A motor driver board in a classroom robot has one power chip standing upright on it. Design the piece that cools it; 10,000 a year. Datum: the back of the chip's metal tab, and the board's top face.

- The tab is 20 mm wide and 1.6 mm thick and stands from 3.5 to 21 mm above the board. Its screw hole is on the centreline, 18 mm up. An M3 x 6 screw comes from the chip's side.
- The chip's body, also 20 mm wide, reaches 4.6 mm forward of the datum.
- The board has two holes for 2 mm solder pins, 6.9 mm either side of centre and 2.2 mm behind the datum. The pins stand 4.5 mm above the board.
- The board ends 8.5 mm behind the datum. Corner screw heads leave 31 mm of width.
- Heat: 1.6 W average in still room air, with at most 60 K of rise.

Still air makes surface the main need, and the shape can be the same all the way up, so the sink is an aluminium extrusion sawn to 24 mm, drilled and anodised black.

A 2.2 mm web lies against the tab. Four inner fins, 1.1 mm thick, run back from it. Two side fins also run forward past the chip, 0.4 mm clear of it, which adds surface within the board's width. The section is 23.6 mm wide over a small bead on each side and ends 7.8 mm behind the tab, inside the board's edge.

Its outline is about 140 mm long, so it has some 3,400 mm² of surface, of which the chip's tab covers 350. At 10 W/m²K the rest gives 1.6 / 0.030 = 53 K, to be tested. Long turning at full torque makes more heat than this sink can shed.

The sink stands open to pupils' fingers. With 53 K of rise it reaches 78 °C in a 25 °C room, and metal burns skin within about a second from some 70 °C; a plain black sink would give no warning of it. So a 10 mm hot-surface sign is lasered into the anodising on the outside of each side fin, where 12.9 mm lies flat in front of the bead; it shows light on the black. The metal stays as hot, so the writer of the robot's instructions is asked to add a line: let the sink cool before touching it.

The web alone is thin for a thread, so a pad behind it makes 4.5 mm for the M3 screw. Round bosses in the section hold the two solder pins in 1.98 mm holes, a press fit.

The part in build123d (millimetres):

```python
"""Driver heat sink. The origin lies on the board's top face, on the centreline, 13 mm in front of the tab's back; y runs to the rear and z up."""

from build123d import *

CUT = Mode.SUBTRACT
BASE = (Align.CENTER, Align.CENTER, Align.MIN)
SINK_W, SINK_H, SINK_FRONT, SINK_WEB, SINK_BACK, SINK_FIN = 23, 24, 5, (13, 15.2), 20.8, 1.1
SINK_FINS, SINK_PIN_Y, SINK_SCREW_Z = (2.9, 6.9), 15.2, 18
SINK_BEAD = (18.6, 0.3)  # along each side fin: its place and radius
SINK_PAD = 17.5  # the web is thicker where the chip's screw is tapped
SINK_PIN_HOLE, SINK_PIN_DEPTH = 1.98, 6  # for the solder pins


def rod(d, z, at=((0, 0),), mode=Mode.ADD, top=None):
    """Upright cylinders between two heights; cones if top is another diameter."""
    with Locations(*[(x, y, z[0]) for x, y in at]):
        if top is None:
            Cylinder(d / 2, z[1] - z[0], align=BASE, mode=mode)
        else:
            Cone(d / 2, top / 2, z[1] - z[0], align=BASE, mode=mode)


def both(v):
    return (-v, v)


def sink_pins():
    return [(x, SINK_PIN_Y) for x in both(SINK_FINS[1])]


def sink_section():
    with BuildSketch() as shape:
        with Locations((0, sum(SINK_WEB) / 2)):
            Rectangle(SINK_W, SINK_WEB[1] - SINK_WEB[0])
        with Locations(*[(x, (SINK_FRONT + SINK_BACK) / 2) for x in both((SINK_W - SINK_FIN) / 2)]):
            Rectangle(SINK_FIN, SINK_BACK - SINK_FRONT)
        with Locations(*[(x, (SINK_WEB[1] + SINK_BACK) / 2) for fin in SINK_FINS for x in both(fin)]):
            Rectangle(SINK_FIN, SINK_BACK - SINK_WEB[1])
        with Locations((0, (SINK_WEB[1] + SINK_PAD) / 2)):
            Rectangle(2 * SINK_FINS[0], SINK_PAD - SINK_WEB[1])
        with Locations(*sink_pins()):
            Circle(1.8)
        with Locations(*[(x, SINK_BEAD[0]) for x in both(SINK_W / 2)]):
            Circle(SINK_BEAD[1])
        fillet(shape.vertices().filter_by(lambda v: abs(v.Y - SINK_BACK) < 0.01 or abs(v.Y - SINK_FRONT) < 0.01), 0.4)
    return shape.sketch


with BuildPart() as sink:
    extrude(sink_section(), amount=SINK_H)  # once anodised, each side fin gets a 10 mm hot-surface sign, lasered on its outside in front of the bead
    with Locations((0, SINK_WEB[0], SINK_SCREW_Z)):
        Cylinder(1.5, 2 * (SINK_PAD - SINK_WEB[0]), rotation=(90, 0, 0), mode=CUT)  # M3
    rod(SINK_PIN_HOLE, (0, SINK_PIN_DEPTH), sink_pins(), CUT)

result = sink.part
```
